Thirty-one of these, hinged to one another, make the curtain of a wide roller garage door.

- Length 4,304 mm, held only at the ends, with 4,200 mm free between the guides.
- Hinge lines 77 mm apart; each slat carries those below it. The curtain hangs 107 kg in all.
- The top slat hangs from five 100 mm wide arms that fit its upper hinge. The two outer ones carry all of it, with up to 980 N on each.
- It winds onto a drum where the first hinge lines lie 84 mm from the axis.
- A wind of 300 Pa may draw each end in by 20 mm at most.
- The guide's mouth is 25 mm wide, with brushes on both faces.
- A 2.9 mm tapping screw at mid-height must hold a plate on each end.
- The street side is wood-coloured and stands in sun and rain.

Yearly need: 124,000.

Stiffness over 4.2 m and a hinge along the whole length both point to a hollow extrusion. It is 6063-T6 aluminium with 1.3 mm walls, painted and sawn to length. Two walls about 10 mm apart give a bow of roughly 190 mm at 300 Pa, by estimate. That draws each end in by 4d²/3L, or 11 mm.

The upper edge is a hook with a 2.2 mm inside radius. It turns on a 1.9 mm radius bead in the pocket of the slat above. On the drum each joint has to bend 2·asin(38.5/84), about 55°, and the open pocket allows it. Where an arm pulls 980 N over 100 mm, the hook's wall sees about 107 MPa against a yield of 170.

The face is convex and the back hollow, so the slat lies close on the coil. It is 18.9 mm deep in all, which leaves 3 mm a side in the guide's mouth. An open screw port of 2.3 mm runs inside the back wall at mid-height.

The model, in CadQuery:

```python
"""Slat."""

from math import asin, atan2, cos, degrees, dist, radians, sin
import cadquery as cq

OPENING = 4200
PITCH = 77
ENGAGED = 52  # in each guide; a wind of 450 Pa draws each end in by 25
SLAT_L = OPENING + 2 * ENGAGED
WALL = 1.3  # the extruded, double-walled kind of slat
CREST, CREST_Z, FRONT_R = 13.4, 35, 90  # convex face, from the line of the joints
HOLLOW, BACK_R = 2, 95  # concave face
BEAD, HOOK, POCKET = 1.9, 2.2, 4.2  # radii: counter-hook, inside of the hook, inside of the pocket
HEEL = POCKET + WALL  # the slat's back
PORT, PORT_D = (-5.4, PITCH / 2), 2.3  # screw port


def polar(r, angle, about=(0, 0)):
    return about[0] + r * cos(radians(angle)), about[1] + r * sin(radians(angle))


def belt(rounds):
    """The outline that runs anticlockwise from round to round: (x, y, radius), negative if hollow."""
    runs = []
    for (*a, ra), (*b, rb) in zip(rounds, rounds[1:] + rounds[:1]):
        way = degrees(atan2(b[1] - a[1], b[0] - a[0]) - asin(round((rb - ra) / dist(a, b), 9)))
        runs.append((polar(ra, way - 90, a), polar(rb, way - 90, b)))
    outline = cq.Workplane("YZ").moveTo(*runs[0][0])
    for (start, end), following in zip(runs, runs[1:] + runs[:1]):
        if dist(start, end) > 0.001:
            outline = outline.lineTo(*end)
        outline = outline.tangentArcPoint(following[0], relative=False)
    return outline.close()


TROUGH, TROUGH_R = polar((BEAD + POCKET) / 2, -22), (POCKET - BEAD) / 2
POCKET_ROUNDS = [(-POCKET - WALL / 2, -2, WALL / 2), (0, 0, -POCKET), (*TROUGH, -TROUGH_R), (0, 0, BEAD),
                 (*TROUGH, TROUGH_R + WALL), (0, 0, HEEL)]
HOOK_ROUNDS = [(1.2 - HOOK, PITCH - 5.5, -1.2), (0, PITCH, -HOOK), (*polar(HOOK + WALL / 2, -12, (0, PITCH)), WALL / 2),
               (0, PITCH, HOOK + WALL), (-HOOK - WALL - 0.5, PITCH - 3.4, -0.5), (-4.9, PITCH - 5.2, 1.2)]
FRONT, BACK = (FRONT_R - CREST, CREST_Z), (BACK_R - HOLLOW, PITCH / 2)
SHOULDER = PITCH - 9.5

length = SLAT_L

void = (
    cq.Sketch()
    .push([(0, SHOULDER / 2)]).rect(2 * CREST, SHOULDER).reset()
    .push([FRONT]).circle(FRONT_R - WALL, mode="i").reset()
    .push([BACK]).circle(BACK_R + WALL, mode="s").reset()
    .circle(HEEL, mode="s")
    .push([PORT]).circle(PORT_D / 2 + WALL, mode="s").reset()
    .vertices().fillet(0.5).reset()
)

hollow = cq.Workplane("YZ").placeSketch(void).extrude(length / 2, both=True)
port = cq.Workplane("YZ").center(*PORT).circle(PORT_D / 2).extrude(length / 2, both=True)
slot = cq.Workplane("YZ").center(PORT[0] - 1.5, PORT[1]).rect(3, 1.5).extrude(length / 2, both=True)

slat = (
    belt([*POCKET_ROUNDS, (*BACK, -BACK_R), (0.4, SHOULDER - 0.5, 1.8), *HOOK_ROUNDS, (*FRONT, FRONT_R)])
    .extrude(length / 2, both=True)
    .cut(hollow)
    .cut(port)
    .cut(slot)
)

result = slat
```
